- Datum: the wearer's middle plane (x = 0) and the hip axis (y = 0), in the plane of the arm.
- It carries a hip drive from a cross member behind the waist, and one shape serves left and right.
- Drive end: a tongue, 16.6 × 8.6 mm and 25 long, enters at x = 208 from y = 43 up and is bonded in with epoxy. Its M3 screws are at y = 53 and 62, on the side toward the wearer.
- Waist end: slides 30 mm outward in a bore of 20.4 × 12.4 mm along y = 165. At the narrowest setting the tube ends at x = 32.
- An M3 stop screw, fixed at x = 68, enters from above y = 165 and must end the travel both ways.
- A clamp presses it from that same side, at x = 112 to 124, with 2 kN.
- A cover with 18.4 mm of inner width turns in by 12° from y = 76. Its two screws pass inside the elbow.
- Inside run leads of 3.4, 1.6 and 1.6 mm.
- Load: 16 N m about the hip axis. Rain and sweat.
- 1,600 a year.

Bore and tongue call for a 20 × 12 mm tube; a 1.5 mm wall leaves 17 × 9 mm inside for tongue and leads. The 20 mm side stands across the arm's plane, where the hip's torque bends the lower leg: 16 N m / 365 mm³ = 44 MPa. Along the waist the same torque is torsion, about 28 MPa of shear.

The 6061 tube is bent in temper T4 and then aged to T6, since hard tube would crack. Both bends have a 44 mm radius. The first turns in by 12° at y = 87, later than the cover does, so that the tube keeps to the outside of the elbow and the cover's screws pass inside it.

The tongue's screw holes lie on the neutral axis of bending. A slot of 33 × 3.4 mm gives the stop screw its 30 mm. Hard anodising with PTFE lets the tube slide. Epoxy does not hold on PTFE, so the bore is plugged from the drive end to y = 70 before anodising, and the tongue is bonded to bare, roughened metal.

The wall under the clamp has a thin margin and wants a fatigue test.

The part in OpenSCAD (millimetres):

```openscad
// Arm tube. Its walls at z = 10 and -10 carry the bending from the hip's torque, and have no holes: the tongue's screws lie on its neutral axis.

$fn = 96;
eps = 0.01;

DRIVE_X = 197;  // inner face of each drive
ARM_REACH = 165;
WIDTH_TRAVEL = 30;
CLEAR_3 = 3.4;
PLUG_X = 43;
PLUG_SCREWS_X = [53, 62];
TUBE_H = 20;
TUBE_W = 12;
TUBE_WALL = 1.5;
TUBE_R = 3.5;
TUBE_END_X = 32;
ARM_W = 22;
ARM_X = DRIVE_X + ARM_W / 2;
TOE_IN = 12;  // how much the arm turns in toward the waist
TUBE_TOE_Y = 87;  // the tube keeps to the outside of the elbow, and the cover's screws pass inside it
TUBE_BEND_R = 44;
TUBE_ELBOW_X = ARM_X - (ARM_REACH - TUBE_TOE_Y) * tan(TOE_IN);
STOP_SLOT = [WIDTH_TRAVEL + 3, 3.4];
BRACKET_X = 68;

BEND_STEP = 2;     // degrees
CORNER_STEPS = 12;

// Points of a rounded rectangle, counterclockwise.
function rounded_rectangle(width, height, radius) = [
    for (corner = [[1, 1, 0], [-1, 1, 90], [-1, -1, 180], [1, -1, 270]], i = [0 : CORNER_STEPS])
        let (a = corner[2] + 90 * i / CORNER_STEPS)
        [corner[0] * (width / 2 - radius) + radius * cos(a),
         corner[1] * (height / 2 - radius) + radius * sin(a)]
];

// Stations along a bend: x, y and the direction of the bend's outside.
function bend(centre, from, to) = [
    for (i = [0 : (to - from) / BEND_STEP])
        let (a = from + i * BEND_STEP)
        [centre[0] + TUBE_BEND_R * cos(a), centre[1] + TUBE_BEND_R * sin(a), a]
];

function arm_path() = concat(
    [[ARM_X, PLUG_X, 0]],
    bend([ARM_X - TUBE_BEND_R, TUBE_TOE_Y - TUBE_BEND_R * tan(TOE_IN / 2)], 0, TOE_IN),
    bend([TUBE_ELBOW_X - TUBE_BEND_R * tan((90 - TOE_IN) / 2), ARM_REACH - TUBE_BEND_R], TOE_IN, 90),
    [[TUBE_END_X, ARM_REACH, 90]]
);

function place(section, at) = [
    for (p = section) [at[0] + p[0] * cos(at[2]), at[1] + p[0] * sin(at[2]), p[1]]
];

// The skin runs along the outside of the path and back through the bore.
module swept_tube(path, height, width, wall, radius) {
    outer = rounded_rectangle(width, height, radius);
    inner = rounded_rectangle(width - 2 * wall, height - 2 * wall, radius - wall);
    last = len(path) - 1;
    rings = concat(
        [for (at = path) place(outer, at)],
        [for (i = [last : -1 : 0]) place(inner, path[i])]
    );
    n = len(outer);
    m = len(rings);
    polyhedron(
        points = [for (ring = rings, p = ring) p],
        faces = [
            for (j = [0 : m - 1], i = [0 : n - 1])
                let (
                    k = (j + 1) % m,
                    l = (i + 1) % n,
                    a = j * n + i,
                    b = j * n + l,
                    c = k * n + l,
                    d = k * n + i
                )
                each [[a, b, c], [a, c, d]]
        ],
        convexity = 6
    );
}

module slot(length, width) {
    hull()
        for (side = [-1, 1])
            translate([side * (length - width) / 2, 0])
                circle(d = width);
}

difference() {
    swept_tube(arm_path(), TUBE_H, TUBE_W, TUBE_WALL, TUBE_R);

    for (y = PLUG_SCREWS_X)
        translate([ARM_X - TUBE_W / 2 - eps, y, 0])
            rotate([0, 90, 0])
                cylinder(d = CLEAR_3, h = TUBE_WALL + 2 * eps);

    // ends the width setting
    translate([BRACKET_X - WIDTH_TRAVEL / 2, ARM_REACH, 0])
        rotate([-90, 0, 0])
            linear_extrude(TUBE_W)
                slot(STOP_SLOT[0], STOP_SLOT[1]);
}
```
